- Ring on the dry side of a gas regulator's metal diaphragm. It seals the foil's rim onto the body, backs the foil, and carries two return springs.
- Datum: the top of the foil's flat rim.
- Body: a 58.1 mm pocket whose sealing land starts at 52 mm diameter.
- Compression member: stands in the body, inside the land. Its rim, from 47 to 51.8 mm diameter, lies level with the land under the foil, and the ring must hold it down. Its web gives, to leave the clamp's force to the seal.
- Cap: bears down at +3 mm, from 42 mm diameter outward, with 24 kN. It has a 58.1 mm recess.
- Foil: 0.15 mm thick, with a convolution from 23 to 47 mm diameter, 1 mm high. It may rise 0.2 mm before it needs backing.
- Springs: nested wave washers, 41.6 mm outside and 35 mm inside, standing at +3 mm with 150 N.
- A backing plate 33.5 mm across moves up and down through the middle.
- The rim must hold at 45 bar under 52 mm diameter, with an outward helium leak of at most 1×10⁻⁹ mbar·l/s.
- Indoors, out of the gas; 1,200 a year.

A metal-to-metal seal needs high pressure on a narrow band. The ring's flat ends at 52.8 mm diameter, so it overlaps the body's land by only 0.4 mm; outside that it steps up 0.3 mm. If all 24 kN reaches the band, it sees 24,000 / (π × 52.4 × 0.4) = 365 MPa. Without the step the same force would spread over the whole land and give only about 50 MPa. The flat's inner part, from 47 mm, holds the compression member down; whatever force that takes is lost to the band. Gas at 45 bar lifts with 4.5 MPa × 2,124 mm² = 9.6 kN, well below the clamp.

Inside 47 mm the underside vaults up to 1.2 mm, which leaves 0.2 mm over the convolution's crown and then backs the foil from there outward.

The 34.8 mm bore clears the moving plate by 0.65 mm a side and still supports the washers to their inner edge.

No gas reaches the ring, so free-cutting 303 will do. It is turned from hollow bar, with land and vault cut in one chucking to keep them concentric.

The part in FreeCAD (millimetres):

```python
"""Support ring. It pinches the diaphragm's rim, backs the convolution against overpressure and carries the return springs."""

import math

import FreeCAD as App
import Part
from FreeCAD import Vector

EDGE = 0.3  # broken edges
PINCH, PINCH_H = 0.4, 0.3  # the narrow land that seals a diaphragm's rim, metal to metal
LAND_D = 58
ROOM_D = 52
OVERTRAVEL = 0.2
FREE_D = 47
WAVE_H = 1
SUPPORT_BORE, SUPPORT_H = 34.8, 3

land, edge, inside = ROOM_D / 2 + PINCH, LAND_D / 2, SUPPORT_BORE / 2

# The vault leaves the bore level and falls to the free diameter
run, drop = FREE_D / 2 - inside, WAVE_H + OVERTRAVEL
radius = (run**2 + drop**2) / (2 * drop)
half = math.atan2(drop, run)  # half the arc's angle
start = Vector(inside, 0, drop)
middle = Vector(inside + radius * math.sin(half), 0, drop - radius * (1 - math.cos(half)))
end = Vector(FREE_D / 2, 0, 0)
vault = Part.Arc(start, middle, end).toShape()

outline = Part.makePolygon([
    end,
    Vector(land, 0, 0),
    Vector(land, 0, PINCH_H),
    Vector(edge - EDGE, 0, PINCH_H),
    Vector(edge, 0, PINCH_H + EDGE),
    Vector(edge, 0, SUPPORT_H - EDGE),
    Vector(edge - EDGE, 0, SUPPORT_H),
    Vector(inside, 0, SUPPORT_H),
    start,
])
profile = Part.Face(Part.Wire([vault] + outline.Edges))
support = profile.revolve(Vector(0, 0, 0), Vector(0, 0, 1), 360)

result = support
Part.show(result)
```
